A plate is needed for a greased slip clutch, between a friction washer and a stack of disc springs. It must turn with the clutch's hub, so that the washer under it carries torque and the nut above carries none.

- Friction washer below: 28 mm outside, 12.1 mm inside.
- Disc springs above: 28 mm outside, 4.5 mm high in all. They press with 950 N on their outer edge.
- Hub stem: 12 mm, with two flats 10.5 mm apart.
- The stem ends 15 mm above the washer, and a 7.6 mm nut must have full thread.

The clutch slips at 2 N·m, half of it through this plate. 200 a year.

A flat disc with a keyed hole does the whole job, so it is laser-cut from 304 stainless sheet and tumbled. No tool is needed for 200 a year.

The outside is 28 mm, to cover the washer and support the springs' outer edge. The hole is a 12.2 mm circle with two flats 10.7 mm apart. Both sizes are 0.2 mm over the stem's, so the plate slides down freely and the spring force reaches the washer.

Half the slip torque, 1 N·m, goes through the flats. Their corners bear about 2.9 mm from the middle, so each takes 1000 / (2 × 2.9) = 172 N.

The stem has 15 − 4.5 − 7.6 = 2.9 mm to spare for the plate. A 2 mm sheet fits, leaves the stem 0.9 mm proud of the nut, and spreads the springs' edge load over the washer.

The model, in OpenSCAD:

```openscad
// Swing pressure plate.

$fn = 96;

PRESSURE_T = 2;
PRESSURE_PLAY = 0.2;
WHEEL_COLLAR_D = 28;
WHEEL_STEM = 12;
WHEEL_FLATS = 10.5;
outside = WHEEL_COLLAR_D;
stem = WHEEL_STEM;
across = WHEEL_FLATS;

module keyhole() {
    intersection() {
        circle(d = stem + PRESSURE_PLAY);
        square([outside, across + PRESSURE_PLAY], center = true);
    }
}

module plate() {
    linear_extrude(PRESSURE_T)
        difference() {
            circle(d = outside);
            keyhole();
        }
}

plate();
```
